Close off the back of a slow propeller on an underwater vehicle with a tail cone. It turns with the hub at up to 250 rpm, in seawater to 6000 m.

- The hub's end face is 74 mm in diameter. The hub tapers toward it by 5 mm of radius over 62 mm of length, and the flow should leave it without a step or corner.
- In the face's centre is a round boss, 29.9 mm in diameter and 2.5 mm high, with an M6 thread that takes up to 19 mm of screw.
- The heads of the propeller's own screws lie just below that face; they should be covered.
- It must come off with one hex key from behind.

Two a year.

A round part at two a year is turned from rod. PVC doesn't corrode and needs no strength here, since only water drag acts on it.

The profile starts at 74 mm across with the same slope as the hub, then curves in one arc to a 16 mm flat, 52 mm aft. The join therefore has neither step nor corner. The flat end leaves 2.5 mm of wall round the screw's counterbore; a sharp point would have left none.

One M6 screw goes in along the axis. Its head sits in an 11 mm counterbore, 8 mm deep, so it is 2 mm below the end and out of the flow. A 60 mm screw then reaches 16 mm past the hub's face.

A recess of 30 mm, 3 mm deep, fits over the boss with 0.1 mm of play and centres the cone. It is 0.5 mm deeper than the boss, so the flat rim seats on the face and covers the propeller's screws.

CAD program (CadQuery, mm):

```python
"""Spinner."""

import cadquery as cq

CLEAR = {3: 3.4, 4: 4.5, 5: 5.5, 6: 6.6, 8: 9, 10: 11, 16: 17, 20: 21, 24: 25}
LENGTH = 3620
HUB_X, HUB_D, HUB_L, SPINNER_D, SPINNER_PILOT, SPINNER_TIP = 3506, 84, 62, 74, 30, 16
SPINNER_L = LENGTH - HUB_X - HUB_L


def make_spinner():
    nose = cq.Edge.makeTangentArc(
        cq.Vector(SPINNER_D / 2, 0),
        cq.Vector(SPINNER_D - HUB_D, 2 * HUB_L),
        cq.Vector(SPINNER_TIP / 2, SPINNER_L),
    )
    middle = nose.positionAt(0.5)
    return (
        cq.Workplane("XZ")
        .moveTo(SPINNER_D / 2, 0)
        .threePointArc((middle.x, middle.y), (SPINNER_TIP / 2, SPINNER_L))
        .lineTo(0, SPINNER_L)
        .lineTo(0, 0)
        .close()
        .revolve(360, (0, 0), (0, 1))
        .faces("<Z")
        .workplane(origin=(0, 0, 0))
        .hole(SPINNER_PILOT, 3)
        .faces(">Z")
        .workplane(origin=(0, 0, SPINNER_L))
        .cboreHole(CLEAR[6], 11, 8)
    )


result = make_spinner()
```
